The power and signal cables between a robot and its control cabinet plug in at the back of its base, on this panel. It closes a cast box whose rim is 268 mm wide and 141 mm high, with a slightly arched top of 900 mm radius, 8 mm lower corners and 24 mm upper ones.

Datum: the middle of the lower edge. M4 threads in the rim lie at ±126 mm, at heights of 9, 62 and 110 mm, and at ±60 mm, at 8 and 130 mm. A flat gasket lies between.

The panel carries a size 10 B power connector (cut-out 35 x 65 mm, four M4 screws on 32 x 83 mm, two locking levers), a round connector with an M25 x 1.5 thread and a 30 mm nut, and one signal socket and two air fittings, each M12 x 1. Heavy plugs are pushed in and levered by hand. The power connector carries 380 V, and the panel is earthed through its shell. IP54; 1,000 yearly.

The power connector is the largest and is worked by levers, so it goes at one end, centred 98 mm left of the middle and 72 mm up. The round connector is 72 mm to its right. That leaves about 30 mm between the connector's housing and the round one's nut for fingers and plug.

The signal socket sits 32 mm above the round connector, and the two air fittings stand in a column 40 mm further right, 28 mm apart. A rating plate goes in the middle, above the air fittings, and the space to their right stays free for hands.

S235 of 4 mm holds the threads directly: four turns for the M12 fittings and more than five for the power connector's M4 screws. No nuts are then needed for these inside the crowded box. The round connector passes a 25.4 mm hole and has its own nut.

The outline, the cut-outs and ten 4.5 mm screw holes come off the laser in one run. The threads are drilled and tapped in a jig, and plugged while the panel is painted. Paint would jam them, and it would insulate the power connector's four screws, which earth the panel past the connector's rubber gasket.

CAD program (build123d, mm):

```python
"""Connector panel, seen from outside. The origin is on its inner face, 18 mm below the middle of the lower edge; y is up."""

import math
from collections import namedtuple
from build123d import *

CENTRE = (0, 0)
PITCH = {3: 0.5, 4: 0.7, 5: 0.8, 6: 1, 8: 1.25, 10: 1.5, 12: 1.75}
CLEARANCE = {3: 3.4, 4: 4.5, 5: 5.5, 6: 6.6, 8: 9, 10: 11, 12: 13.5}
DRILL_POINT = 0.3  # height of a 118 degree point, in diameters
Facing = namedtuple("Facing", "name axis corners start end")
Pocket = namedtuple("Pocket", "name axis corners start end")
Bore = namedtuple("Bore", "name axis centre d start end open lead_in spigot", defaults=(0, 0, 0))  # open: the hole that is there before
Reamed = namedtuple("Reamed", "name axis points d start end through", defaults=(False,))
Tapped = namedtuple("Tapped", "name axis points d start end through fine", defaults=(False, 0))


def level(axis, at):
    return {"X": Plane.YZ.offset(at), "Y": Plane.XZ.offset(-at), "Z": Plane.XY.offset(at)}[axis]


def spot(axis, point, at):
    return level(axis, at).from_local_coords(tuple(point))


def polar(radius, angle, centre=CENTRE):
    return centre[0] + radius * math.cos(math.radians(angle)), centre[1] + radius * math.sin(math.radians(angle))


def grid(us, vs):
    return [(u, v) for u in us for v in vs]


def rectangle(u0, u1, v0, v1, r):
    return [(u0 + r, v0 + r, r), (u1 - r, v0 + r, r), (u1 - r, v1 - r, r), (u0 + r, v1 - r, r)]


def disc(d, centre=CENTRE):
    return [(*centre, d / 2)]


def arcs(corners):
    """Start, middle and end of the arc at each corner."""
    normals = [math.degrees(math.atan2(b[1] - a[1], b[0] - a[0]) - math.acos((a[2] - b[2]) / math.dist(a[:2], b[:2]))) for a, b in zip(corners, corners[1:] + corners[:1])]
    for (u, v, r), first, last in zip(corners, normals[-1:] + normals[:-1], normals):
        sweep_angle = (last - first) % 360 - 360 * (r < 0)
        yield [polar(r, first + sweep_angle * share, (u, v)) for share in (0, 0.5, 1)]


def outline(corners):
    if len(corners) == 1:
        return Wire.make_circle(corners[0][2], Plane((*corners[0][:2], 0), x_dir=(0.6, -0.8, 0)))
    bends, edges = list(arcs(corners)), []
    for corner, bend, following in zip(corners, bends, bends[1:] + bends[:1]):
        if corner[2]:
            edges.append(Edge.make_three_point_arc(*bend))
        edges.append(Edge.make_line(bend[2], following[0]))
    return Wire(edges)


def prism(axis, corners, start, end):
    return Solid.extrude(level(axis, start) * Face(outline(corners)), spot(axis, CENTRE, end - start))


def drill_size(cut):
    """Diameter and full depth of the hole that is drilled for a feature."""
    depth = abs(cut.end - cut.start)
    if isinstance(cut, Tapped):
        pitch = cut.fine or PITCH[cut.d]
        return round(cut.d - pitch, 1), depth + 3 * pitch * (not cut.through)
    if isinstance(cut, Reamed):
        return cut.d - (0.2 if cut.d <= 13 else 0.5), depth + (not cut.through)
    return cut.d, depth


def removed(cut):
    """The solids that a machined feature takes away."""
    if isinstance(cut, (Facing, Pocket)):
        return [prism(cut.axis, cut.corners, cut.start, cut.end)]
    r, depth = cut.d / 2, abs(cut.end - cut.start)
    if isinstance(cut, Bore) and cut.spigot:
        profile = [(cut.spigot / 2 - cut.lead_in, 0), (r, 0), (r, depth), (cut.spigot / 2, depth), (cut.spigot / 2, cut.lead_in)]
    elif isinstance(cut, Bore) and cut.lead_in:
        profile = [(0, 0), (r + cut.lead_in, 0), (r, cut.lead_in), (r, depth), (0, depth)]
    elif isinstance(cut, (Tapped, Reamed)) and not cut.through:
        d, drilled = drill_size(cut)
        profile = [(0, 0), (r, 0), (r, depth), (d / 2, depth), (d / 2, drilled), (0, drilled + DRILL_POINT * d)]
    else:
        profile = [(0, 0), (r, 0), (r, depth), (0, depth)]
    tool = Solid.revolve(Face(Wire.make_polygon([(radius, 0, z) for radius, z in profile])), 360, Axis.Z)
    way = spot(cut.axis, CENTRE, cut.end - cut.start)
    return [Plane(spot(cut.axis, point, cut.start), z_dir=way) * tool for point in ([cut.centre] if isinstance(cut, Bore) else cut.points)]


def machine(cuts, turn=Location()):
    """Cuts machined features, one after the other, from the part that is being built."""
    for cut in cuts:
        add([turn * solid for solid in removed(cut)], mode=Mode.SUBTRACT)


BOX_TOP, BOX_CROWN = 159, 900
BOX = [(-126, 26, 8), (126, 26, 8), (110, 129, 24), (0, BOX_TOP - BOX_CROWN, BOX_CROWN), (-110, 129, 24)]
PANEL_SCREWS = grid((-126, 126), (27, 80, 128)) + grid((-60, 60), (26, 148))
Plate = namedtuple("Plate", "corners thickness windows drilled", defaults=((),))  # windows: outlines that are cut out with it
PANEL_THICKNESS = 4
MAIN_SOCKET_AT, MAIN_SOCKET_HOLES = (-98, 90), grid((-16, 16), (-41.5, 41.5))  # housing size 10 B
MAIN_SOCKET_SCREWS = [(MAIN_SOCKET_AT[0] + u, MAIN_SOCKET_AT[1] + v) for u, v in MAIN_SOCKET_HOLES]
PANEL_SOCKET, PANEL_AIR = (-26, 85), grid((14,), (55, 83))
FEEDBACK_AT, FEEDBACK_THREAD = (-26, 53), 25


def holes(points, d):
    return [disc(d, point) for point in points]


PANEL = Plate(BOX, PANEL_THICKNESS, [*holes(PANEL_SCREWS, CLEARANCE[4]), rectangle(-115.5, -80.5, 57.5, 122.5, 2), disc(FEEDBACK_THREAD + 0.4, FEEDBACK_AT)],
              [Tapped("main socket screws", "Z", MAIN_SOCKET_SCREWS, 4, PANEL_THICKNESS, 0, True), Tapped("ports", "Z", [PANEL_SOCKET, *PANEL_AIR], 12, PANEL_THICKNESS, 0, True, 1)])
plate = PANEL
flange = None

t = plate.thickness
with BuildPart() as part:
    with BuildSketch():
        add(Face(outline(plate.corners)))
        for window in plate.windows:
            add(Face(outline(window)), mode=Mode.SUBTRACT)
    extrude(amount=t)
    if flange:
        with BuildSketch(Plane.YZ.offset(flange.x0)):
            with Locations((flange.y, 2 * t)):
                Circle(2 * t)
                Circle(t, mode=Mode.SUBTRACT)
                Rectangle(2 * t, 2 * t, align=(Align.MIN, Align.MAX), mode=Mode.INTERSECT)
            with Locations((flange.y + t, 2 * t)):
                Rectangle(t, flange.height - 2 * t, align=Align.MIN)
        extrude(amount=flange.x1 - flange.x0)
    machine(plate.drilled)

result = part.part
```
